- Cross handle of a small chuck key, turned by finger and thumb.
- Key shank: 7.5 mm diameter steel (16MnCr5), case hardened after joining. Its end has a slot 3 mm wide and 0.5 mm deep, in which the bar lies square to the shank.
- The shank's axis meets the bar 20 mm from one end; the other side is the long arm.
- Torque needed at the shank: 3.1 N m, in either direction, with less than 100 N from one finger on the long arm.
- Handled with damp or oily fingers and kept loose among other tools.
- 10,000 a year.

Under 100 N for 3.1 N m needs a long arm of more than 31 mm. The bar is 55 mm long, which leaves 35 mm on that side and needs 89 N at its tip.

It is 5 mm thick. That push bends it most at the edge of the shank: 89 × 31.25 / 12.3 = 226 MPa, which is moderate for case-hardened steel. A 4 mm bar would see about twice as much. The 5 mm round also rests on both edges of the 3 mm slot, where a resistance weld can start.

The material is 16MnCr5 wire, the same steel as the shank. Its low carbon lets it be welded first, then hardened and blackened together with the key.

The wire is straightened and cut. Both ends have 0.5 mm chamfers, so they don't scratch fingers or other tools.

CAD program (CadQuery, mm):

```python
"""Key bar."""

import cadquery as cq

BAR_D = 5
BAR_L = 55
BAR_EDGE = 0.5

result = (
    cq.Workplane("XY")
    .circle(BAR_D / 2)
    .extrude(BAR_L)
    .edges("%CIRCLE")
    .chamfer(BAR_EDGE)
)
```
